This back part hangs a 36 x 90 mm, 115 g energy meter on a TH35-7.5 rail with 1 mm lips (below, all in mm: depth from the rearmost face, height from the rail's middle). The rail's front lies at depth 5; under it a latch slides 2.8, flange 15 x 2.2 and keel 8 wide, whose 3 wide spring pushes the base with 14 N at height -36. At depth 12 the housing follows, with four windows 7.5 x 2.2 at depth 17, heights ±28.75, in sides 32.3 apart; boards 31.8 and 31.2 wide lie at depths 9.2 and 22.1, an insulating sheet at 19.3, and a jack (12.2 wide, 6.8 right of centre) and wire entries (30 wide) cross the top and bottom rims from 10.8; two bus entries 3.5 x 4 pierce the housing's top side at depth 15.2, 7.7 and 12.7 left of centre, with 400 V inside and up to 73 °C, for 100,000 a year.

The base carries mains boards in a warm case, so I mould it in flame-retardant PC-ABS with 1.8 mm main walls. At the recess's upper edge, two fixed hooks leave a 1.1 mm slot for the rail's 1 mm lip and reach 2.1 mm behind it from the edge of the 35.3 mm recess.

The latch runs in a T-slot. Its clearance grows from 0.2 to 0.4 mm a side toward the mouth, so a core can be drawn out there. A post in the slot takes the spring; the core is forked to pass it, and steel from the back, through the keel's opening, forms the post and the strip behind it.

Four arms snap into the housing's windows, which saves screws. Each bends 0.93 mm, and an even 1.8 mm arm would see at its root 1.5 × 1.8 × 0.93 / 14.4² = 1.2 % strain. The taper to 1.3 mm at the catch lowers that to about 0.95 %. A slit through the floor beside each arm frees it from the wall.

A 0.7 mm lap locates the housing. Stepped posts carry the sheet on one level and the upper board on the next.

The part in FreeCAD (millimetres):

```python
"""Base."""

import math
import FreeCAD as App
import Part
from FreeCAD import Vector

WIDTH, HEIGHT, DEPTH = 36, 90, 66
DRAFT = 0.5  # walls lean in from the seam
SEAM = 12
EDGE_R = 0.5
WINDOW_Y, WINDOW_Z, WINDOW = 28.75, 17, (7.5, 2.2)
WALL, RIB, PLAY = 1.8, 1.2, 0.1
LIP, LIP_H = 0.7, 1.5  # lap at the seam
HOOK_W, HOOK_T, HOOK_LEAN, HOOK_BARB, HOOK_SLIT = 6.7, (1.8, 1.3), 1, 1, 1.8
RAIL_Z, RECESS, RAIL_SLOT, RAIL_GRIP = 5, 35.3, 1.1, 2.1
RECESS_FLARE, BACK_SLOPE, BACK_FLAT = 1.3, 1.6, (25.5, 36)
RAIL_HOOK = 7  # width of each fixed hook
SLIDE_W, KEEL_W, SLIDE_PLAY, SLIDE_TRAVEL = 15, 8, 0.2, 2.8
FLANGE_Z = 2.6
SLIDE_HEAD_Y = -20
SPRING_D = 3
SPRING_Y = -36
SPRING_Z = 3.4
POLE_PITCH = 7.5
ENTRIES = (30, 8)
BUS_X = -10.2
BUS_PITCH = 5
BUS_ENTRY = (3.5, 4)
JACK_X = 6.8
JACK_W = 12.2
BOARD_T = 1.6
METERING_Z = 9.2
METERING_Y = (-40, 42.9)
POST_X, POST_Y, POST_T, POST_STEP = 13.3, (-15, 9), 1.6, 1.1
SOCKET_H = 8.5
HEADER_BAR = 2.54
SHEET_T = 0.25
SLOPE = math.tan(math.radians(DRAFT))
INNER_X, INNER_Y = WIDTH / 2 - WALL, HEIGHT / 2 - WALL
LIPS_END, SLIDE_FACE = SLIDE_HEAD_Y - SLIDE_TRAVEL, RAIL_Z - SLIDE_PLAY
METERING_TOP = METERING_Z + BOARD_T
SHEET_Z = METERING_TOP + SOCKET_H
POWER_Z = SHEET_Z + SHEET_T + HEADER_BAR
POSTS = [(side, y) for side in (-1, 1) for y in POST_Y]
HOOKS = [App.Placement(Vector(0, y, 0), App.Rotation(Vector(0, 0, 1), turn)) for y in (-WINDOW_Y, WINDOW_Y) for turn in (0, 180)]
POLES = [(k - 1.5) * POLE_PITCH for k in range(4)]


def corners(x, y):
    return [(i * x, k * y) for i in (-1, 1) for k in (-1, 1)]


def polygon(points):
    return Part.Face(Part.makePolygon(points + points[:1]))


def box(width, height, depth, x, y, z):
    """A box centred on x and y that stands on z."""
    return Part.makeBox(width, height, depth, Vector(x - width / 2, y - height / 2, z))


def drafted(width, height, at, start, end, radius=0):
    """A block that is width x height at z = start and leans in toward z = end."""
    x, y, lean = width / 2, height / 2, SLOPE * abs(end - start)
    low, high = (0, lean) if start < end else (lean, 0)
    # the wedge tapers along y, so it is turned upright
    block = Part.makeWedge(low - x, min(start, end), low - y, high - y, high - x,
                           x - low, max(start, end), y - low, y - high, x - high)
    block.rotate(Vector(0, 0, 0), Vector(1, 0, 0), 90)
    block.translate(Vector(at[0], at[1], 0))
    if radius:
        middle = (start + end) / 2
        block = block.makeFillet(radius, [e for e in block.Edges if abs(e.CenterOfMass.z - middle) < 0.01])
    return block


def back_outline():
    """The base seen from the side, without its hook, as (y, z)."""
    top, edge = HEIGHT / 2, RECESS / 2
    return [(-top, 0), (-edge - RECESS_FLARE, 0), (-edge, RAIL_Z), (edge, RAIL_Z), (edge + PLAY, BACK_SLOPE - 0.3), (BACK_FLAT[0], 0), (BACK_FLAT[1], 0),
            (top, BACK_SLOPE), (top, DEPTH), (-top, DEPTH)]


def base_body(inset):
    profile = polygon([Vector(-WIDTH, y, z) for y, z in back_outline()])
    if inset:
        profile = profile.makeOffset2D(-inset, join=2)
    body = profile.extrude(Vector(2 * WIDTH, 0, 0))
    return body.common(drafted(WIDTH - 2 * inset, HEIGHT - 2 * inset, (0, 0), SEAM, 0, 0 if inset else EDGE_R))


def slide_channel():
    """The T-slot that guides the rail slide."""
    length = HEIGHT / 2 + LIPS_END
    gap = SLIDE_PLAY + SLOPE * length
    head, keel = SLIDE_W / 2, KEEL_W / 2
    channel = Part.makeWedge(-head - gap, -HEIGHT / 2, FLANGE_Z - gap, FLANGE_Z - SLIDE_PLAY, -head - SLIDE_PLAY,
                             head + gap, LIPS_END, SLIDE_FACE + gap, SLIDE_FACE + SLIDE_PLAY, head + SLIDE_PLAY)
    return channel.fuse(Part.makeWedge(-keel - gap, -HEIGHT / 2, -FLANGE_Z, -FLANGE_Z, -keel - SLIDE_PLAY,
                                       keel + gap, LIPS_END, FLANGE_Z, FLANGE_Z, keel + SLIDE_PLAY))


def base_notches():
    """Where the jack and the wire entries cut into the base's rim."""
    return [box(JACK_W + 0.4, 3 * WALL, 3, JACK_X, INNER_Y, METERING_TOP - PLAY),
            box(ENTRIES[0] + 0.4, 3 * WALL, 3, 0, -INNER_Y, METERING_TOP - PLAY)]


def snap_hook():
    """A hook of the base, for a window of the housing: a tapered arm that stands free from the floor, with a square catch."""
    face, catch, tip = INNER_X - PLAY, WINDOW_Z - WINDOW[1] / 2 + PLAY, WINDOW_Z + WINDOW[1] / 2 - PLAY
    points = [(face - HOOK_LEAN - HOOK_T[0], 0), (face - HOOK_LEAN, 0), (face, catch), (face + HOOK_BARB, catch), (face + HOOK_BARB, catch + 0.4),
              (face - PLAY, tip), (face - HOOK_T[1] + 2 * PLAY, tip), (face - HOOK_T[1], catch)]
    hook = polygon([Vector(x, -HOOK_W, z) for x, z in points]).extrude(Vector(0, 2 * HOOK_W, 0))
    return hook.common(drafted(WIDTH, HOOK_W, (face, 0), BACK_SLOPE, tip))


def hook_slit():
    """Parts a hook from the wall; it is formed from the back."""
    root, catch = INNER_X - PLAY - HOOK_LEAN, WINDOW_Z - WINDOW[1] / 2 + PLAY
    points = [(root, 0), (root + HOOK_SLIT, 0), (root + HOOK_SLIT - SLOPE * SEAM, SEAM), (root + HOOK_LEAN * SEAM / catch, SEAM)]
    slit = polygon([Vector(x, -HOOK_W, z) for x, z in points]).extrude(Vector(0, 2 * HOOK_W, 0))
    return slit.common(drafted(WIDTH, HOOK_W + RIB, (root, 0), 0, SEAM))


edge = RECESS / 2
# two fixed rail hooks
points = [(edge - RAIL_GRIP, BACK_SLOPE), (edge + 1, BACK_SLOPE - 0.4), (edge + 1, RAIL_Z - RAIL_SLOT), (edge - 1, RAIL_Z - RAIL_SLOT),
          (edge - RAIL_GRIP, BACK_SLOPE + 1)]
base = polygon([Vector(-WIDTH / 2, y, z) for y, z in points]).extrude(Vector(WIDTH, 0, 0))
base = base.common(drafted(WIDTH, HEIGHT, (0, 0), SEAM, 0))
base = base.cut(box(WIDTH - 2 * RAIL_HOOK, HEIGHT, SEAM, 0, 0, -SEAM / 2))
base = base_body(0).fuse(base).removeSplitter()
base = base.cut(base_body(WALL))

# guide of the slide, with the post for its spring
base = base.fuse(drafted(SLIDE_W + 2 * WALL + 0.8, INNER_Y - edge, (0, -(INNER_Y + edge) / 2 - RECESS_FLARE), WALL, RAIL_Z + WALL)).removeSplitter()
base = base.cut(slide_channel())
base = base.cut(drafted(SLIDE_W + 2 * SLIDE_PLAY + PLAY, 6, (0, LIPS_END + 3 - SLOPE * RAIL_Z), 0, RAIL_Z))
base = base.fuse(drafted(SPRING_D, 4, (0, SPRING_Y - 2), RAIL_Z + 0.5, SPRING_Z - SPRING_D / 2 + PLAY)).removeSplitter()

# rests for the metering board
rests = []
for x, y in [*corners(INNER_X - 0.6, 5), *corners(INNER_X - 0.6, 35)]:
    rests.append(drafted(2.6, RIB, (x, y), RAIL_Z + WALL if abs(y) < edge else BACK_SLOPE, METERING_Z))
for x in POLES:
    rests.append(drafted(RIB, 2 * RIB, (x, METERING_Y[0] + RIB), RAIL_Z + WALL if abs(x) < SLIDE_W / 2 else WALL, METERING_Z))
base = base.multiFuse(rests).removeSplitter()

# stepped posts: they locate the metering board and the insulating sheet, and carry the sheet and the power board
for side, y in POSTS:
    for inner, outer, top in ((POST_X, INNER_X + 0.6, SEAM + LIP_H), (POST_X, INNER_X - 2 * PLAY, SHEET_Z), (POST_X + POST_STEP, INNER_X - 2 * PLAY, POWER_Z - PLAY)):
        base = base.fuse(drafted(outer - inner, POST_T, (side * (inner + outer) / 2, y), RAIL_Z + WALL, top))
base = base.removeSplitter()

# lap, left off at the hooks and the bus entries
lap = box(2 * (INNER_X + LIP), 2 * (INNER_Y + LIP), LIP_H, 0, 0, SEAM)
lap = lap.cut(box(2 * INNER_X, 2 * INNER_Y, LIP_H, 0, 0, SEAM))
for x, y in corners(INNER_X, WINDOW_Y):
    lap = lap.cut(box(2 * WALL, WINDOW[0] + 0.6, LIP_H, x, y, SEAM))
lap = lap.cut(box(BUS_PITCH + BUS_ENTRY[0], 2 * WALL, LIP_H, BUS_X, INNER_Y, SEAM))
base = base.fuse(lap).removeSplitter()
for notch in base_notches():
    base = base.cut(notch)

slit, hook = hook_slit(), snap_hook()
for place in HOOKS:
    base = base.cut(slit.transformed(place.toMatrix()))
for place in HOOKS:
    base = base.fuse(hook.transformed(place.toMatrix()))

result = base.removeSplitter()
Part.show(result)
```
